The bottom deck shuts a tracked robot's hull from below and shields the motors at both ends; five are needed a year. From the hull's centre (x across, y along, mm), it is screwed with M3 to side walls at x ±137 and end walls at y ±117, to floor beams at x ±40, to belt runners at x ±40, ±137 and ±164, and to rubber mounts at (±114.5, ±38). Two end frames take M4 at y ±166 and ±195, and must slide 7 inward and 1 outward. Jack screws at y ±121 to ±138 need a spanner from below. The belt passes 7.5 mm under the deck. Its inner drive lugs, 4 high, run at x ±117.5 to ±127.5, and beyond the runners an edge can lift the belt 10 mm. The beams carry the robot's weight. Rails 8 wide, fixed to the side walls, lie on the deck at x ±164; they carry the outermost runners and take their screws. Water that gets in must be let out.

With beams to carry the weight, this piece only has to close, shield and locate. A flat 1 mm sheet of 5052 does that, and laser cutting makes every hole in one setting with no bends.

The middle is 338 × 252 mm, wide enough to take the outermost runners' screws. The aprons under the motors are narrower, 223 mm, and reach 410 mm overall. They end at x 111.5, 6 mm inside the drive lugs. A wider apron would be struck by the lugs when an edge lifts the belt, whereas now only the belt's smooth face can touch it.

The end frames' screws sit in slots 4.5 mm wide with 8 mm of travel, offset toward the hull to give 7 in and 1 out. A 34 mm wide window at each end admits the spanner. A 10 mm hole in the middle takes a drain plug. Alone it drains only the strip between the floor beams: they are 8 mm high and bonded to the deck and both end walls, so up to 0.16 litres would stay behind on each side. The beams' designer is therefore asked for a notch 10 mm wide and 3 mm high across each beam's underside at y 100, where it bends little, kept free of glue; a hole farther out would lie over a belt, where no hand reaches its plug. The beams' model still lacks these notches. They must be cut before the beams are bonded in, as without them the hull doesn't drain.

CAD program (CadQuery, mm):

```python
"""Bottom deck."""

import math
import cadquery as cq

DRIVE_PITCH = 18
ROW_W = 11
WHEELBASE = 29 * DRIVE_PITCH
CLEAR = {3: 3.4, 4: 4.5, 5: 5.5}
OUTER_END_AT = 139
END_DISH = 8
END_WEB = 3
END_W = END_DISH + END_WEB  # width of the rim of the belt pulley's outer wheel, which runs beside the drive lugs' lane
ROW_AT = OUTER_END_AT - END_W - ROW_W / 2
CASE_AT = 140
SLOT_BACK = 1
SLOT_ON = 7
HULL_L = 240
WALL_T = 6
SPINE_DECK_X = (-95, -66)
DECK_T = 1
DECK_L = 410
APRON_W = 2 * (ROW_AT - ROW_W)  # the bottom deck's aprons under the motors stay out of the drive lugs' lanes, as an edge lifts the belt between runner and pulley
EDGE_SCREW_X = (-88, 0, 88)
DRAIN_PLUG = (10, 14)
SPANNER_WINDOW = (34, 121, 138)  # width, from, to: for the end frames' jack screws
RUNNER_X = (40, CASE_AT - WALL_T / 2)
RUNNER_SCREW_MID = 52
SILL_RUNNER_X = 164
MOUNT_XY = (114.5, 38)


def four(x, y):
    return [(-x, -y), (x, -y), (x, y), (-x, y)]


def plate(width, length, radius):
    return cq.Workplane("XY").box(width, length, DECK_T, centered=(True, True, False)).edges("|Z").fillet(radius)


BULKHEAD_X = (HULL_L - WALL_T) / 2
RUNNER_SCREW_X = (-BULKHEAD_X, -RUNNER_SCREW_MID, 0, RUNNER_SCREW_MID, BULKHEAD_X)
RUNNER_LINES = [side * x for side in (-1, 1) for x in RUNNER_X]
DECK_SCREWS = [(0, end * (WHEELBASE / 2 + x)) for end in (-1, 1) for x in SPINE_DECK_X]
KEEL_SCREW_Y = RUNNER_SCREW_X[1:-1]
DECK_NUTS = [(side * RUNNER_X[0], y) for side in (-1, 1) for y in KEEL_SCREW_Y]  # the floor beams' screws
EDGE_SCREWS = [(x, end * BULKHEAD_X) for end in (-1, 1) for x in EDGE_SCREW_X]
WALL_SCREWS = [(x, y) for x in RUNNER_LINES for y in RUNNER_SCREW_X if (x, y) not in DECK_NUTS]
SILL_RUNNER_SCREWS = [(side * SILL_RUNNER_X, y) for side in (-1, 1) for y in RUNNER_SCREW_X]


def deck(plates, *more):
    """A deck from the width, length and corner radius of its parts, and its own holes."""
    width, near, far = SPANNER_WINDOW
    body = plate(*plates[0])
    for other in plates[1:]:
        body = body.union(plate(*other))
    for points, d in ((WALL_SCREWS + EDGE_SCREWS, CLEAR[3]), *more):
        body = body.pushPoints(points).circle(d / 2).cutBlind(DECK_T)
    body = (
        body.pushPoints([(x, y - math.copysign(SLOT_ON - SLOT_BACK, y) / 2) for x, y in DECK_SCREWS])
        .slot2D(SLOT_ON + SLOT_BACK + CLEAR[4], CLEAR[4], 90)
        .cutBlind(DECK_T)
    )
    for end in (-1, 1):
        body = body.cut(plate(width, far - near, 3).translate((0, end * (near + far) / 2, 0)))
    return body


result = deck(
    [(2 * SILL_RUNNER_X + 10, HULL_L + 12, 2), (APRON_W, DECK_L, 6)],
    (four(*MOUNT_XY) + SILL_RUNNER_SCREWS + DECK_NUTS, CLEAR[3]),
    ([(0, 0)], DRAIN_PLUG[0]),
)
```
